Between a desktop robot arm and the plate of a suction gripper sits this connecting piece. The arm's side takes nine construction-toy friction pins, 4.8 mm on an 8 mm square grid about the centre, at any turn; each enters 8 mm, has a collar that needs a recess 6.2 mm wide and 0.8 mm deep at the hole's mouth, and ends in a split bead. On the opposite face lies a 20 mm wide, 1 mm thick plate, held by four 2.2 x 9.5 mm thread-forming screws on 22 x 13 mm, the 22 along the plate. Nuts 16.2 mm across corners stand on this piece's side of the plate, 30 mm to either side of the centre. It carries a 250 g part and an 83 g head, and must take a 20 N sideways push 42 mm beyond the plate, indoors. 3,000 are needed a year.

The nuts leave 43.8 mm between their corners. A 39 mm disc gives the plate a wide foot and clears them by 2.4 mm.

The pin grid is turned 45° to the plate. Unturned, a corner pin would lie 3.4 mm from a screw and the screw would cut into the pin's hole; turned, the nearest is 5.4 mm away.

It is injection moulded in ABS, which hardly swells, so the grid stays true. The disc is cored from the plate's side to a 2 mm wall, with sleeves and bosses tied by ribs. Each sleeve is 7 mm deep, so the pin's bead clicks in behind its open end without an undercut. The pin holes widen both ways from a 4.8 mm waist to 4.9 mm, so pins from both tool halves can meet there.

At 12 mm high, the disc has room for 9.5 mm pilots above its floor. The screws reach 8.5 mm deep into them.

CAD program (build123d, mm):

```python
"""Mount."""

from math import hypot, radians, tan
from build123d import *

DRAFT = 1
RIB_DRAFT = 0.5
WALL = 2
ROOT_R = 0.3
RIB_T = 1.2
SCREW_PITCH_X, SCREW_PITCH_Y = 22, 13
MOUNT_D, MOUNT_H, MOUNT_EDGE = 39, 12, 1  # the rim is drafted toward the arm
PILOT_D, PILOT_END_D, PILOT_DEPTH = 1.85, 1.65, 9.5  # drafted, for the thread-forming screws
PIN_GRID, PIN_GRID_TURN = 8, 45  # LEGO Technic pin holes, as in the arm's flange
PIN_D, PIN_MOUTH_D, PIN_MOUTH_DEPTH = 4.8, 6.2, 0.8
PIN_GRIP, SLEEVE_D = 7, 7  # the pin's bead clicks in behind the end of its sleeve
PIN_WAIST, PIN_END_D = (PIN_MOUTH_DEPTH + PIN_GRIP) / 2, 4.9  # each hole is drafted both ways from its waist
BOSS_D, BOSS_TIE_T = 4.8, 2.2
LEAD_IN = 0.4
UP = (Align.CENTER, Align.CENTER, Align.MIN)
DOWN = (Align.CENTER, Align.CENTER, Align.MAX)


def profile(points, plane=Plane.XZ):
    """A closed outline through (u, v) or (u, v, corner radius)."""
    with BuildSketch(plane) as outline:
        Polygon(*[p[:2] for p in points], align=None)
        for u, v, radius in (p for p in points if len(p) == 3):
            fillet(outline.vertices().sort_by_distance((u, v, 0))[0], radius)
    return outline.sketch


def rib(start, end, root_z, tip_z, thickness, lead_in=0):
    """A rib between two points of the plan, drafted all round from its root; lead_in chamfers its tip at the second point."""
    run = Vector(end) - Vector(start)
    with BuildPart() as web:
        with BuildSketch(Plane((*start, root_z), x_dir=run, z_dir=(0, 0, tip_z - root_z))):
            Rectangle(run.length, thickness, align=(Align.MIN, Align.CENTER))
        extrude(amount=abs(tip_z - root_z), taper=RIB_DRAFT)
        if lead_in:
            tip = web.faces().sort_by(Axis.Z, reverse=tip_z > root_z)[0]
            chamfer(tip.edges().sort_by(Axis((0, 0, 0), run))[-1], lead_in)
    return web.part


def edges_at(piece, z):
    """The edges that lie flat at height z."""
    return piece.edges().filter_by(Plane.XY).filter_by_position(Axis.Z, z - 0.01, z + 0.01)


def row(count, pitch):
    return [(k - (count - 1) / 2) * pitch for k in range(count)]


def pin_places():
    return [(Rot(0, 0, PIN_GRID_TURN) * Pos(u, v)).position for u in row(3, PIN_GRID) for v in row(3, PIN_GRID)]


def mount_outside():
    r = MOUNT_D / 2
    return profile([(0, 0), (r, 0, MOUNT_EDGE), (r - MOUNT_H * tan(radians(DRAFT)), -MOUNT_H, MOUNT_EDGE), (0, -MOUNT_H)])


def pin_entry():
    """A pin hole from its mouth to its waist."""
    r = PIN_MOUTH_D / 2
    with BuildPart() as entry:
        revolve(profile([(0, 0), (r + PIN_MOUTH_DEPTH * tan(radians(DRAFT)), 0), (r, PIN_MOUTH_DEPTH), (PIN_END_D / 2, PIN_MOUTH_DEPTH),
                         (PIN_D / 2, PIN_WAIST), (0, PIN_WAIST)]), Axis.Z)
    return entry.part


inside, floor, sleeve_z = MOUNT_D / 2 - WALL, WALL - MOUNT_H, PIN_GRIP - MOUNT_H
rim, corner_pin = inside + WALL / 2, hypot(PIN_GRID, PIN_GRID)
spoke = rib((corner_pin, 0), (rim, 0), floor, sleeve_z, RIB_T)
with BuildPart() as mount:
    revolve(mount_outside(), Axis.Z)
    # Cored from the plate's side to an even wall
    revolve(profile([(0, 0), (inside, 0), (inside + floor * tan(radians(DRAFT)), floor), (0, floor)]), Axis.Z, mode=Mode.SUBTRACT)
    # A sleeve for each pin and a boss for each screw, ribbed to each other and to the rim
    with BuildSketch(Plane.XY.offset(floor)), Locations(*pin_places()):
        Circle(SLEEVE_D / 2)
    extrude(amount=sleeve_z - floor, taper=DRAFT)
    with BuildSketch(Plane.XY.offset(floor)), GridLocations(SCREW_PITCH_X, SCREW_PITCH_Y, 2, 2):
        Circle(BOSS_D / 2)
    extrude(amount=-floor, taper=DRAFT)
    with PolarLocations(0, 4):
        add(spoke)
    for u in (1, -1):
        for v in (1, -1):
            pin, boss = (u * corner_pin / 2, v * corner_pin / 2), (u * SCREW_PITCH_X / 2, v * SCREW_PITCH_Y / 2)
            add(rib(pin, (0, 0), floor, sleeve_z, RIB_T))
            add(rib(pin, (0, v * corner_pin), floor, sleeve_z, RIB_T))
            add(rib(boss, (u * corner_pin, 0), floor, sleeve_z, BOSS_TIE_T))
            add(rib(boss, Vector(boss).normalized() * rim, floor, -MOUNT_EDGE, RIB_T))
    fillet(edges_at(mount, floor), ROOT_R)
    with Locations(Pos(0, 0, -MOUNT_H)), Locations(*pin_places()):
        add(pin_entry(), mode=Mode.SUBTRACT)
        with Locations((0, 0, PIN_WAIST)):
            Cone(PIN_D / 2, PIN_END_D / 2, PIN_GRIP - PIN_WAIST, align=UP, mode=Mode.SUBTRACT)
    with GridLocations(SCREW_PITCH_X, SCREW_PITCH_Y, 2, 2):
        Cone(PILOT_END_D / 2, PILOT_D / 2, PILOT_DEPTH, align=DOWN, mode=Mode.SUBTRACT)
        Cone(PILOT_END_D / 2, PILOT_END_D / 2 + LEAD_IN, LEAD_IN, align=DOWN, mode=Mode.SUBTRACT)

result = mount.part
```
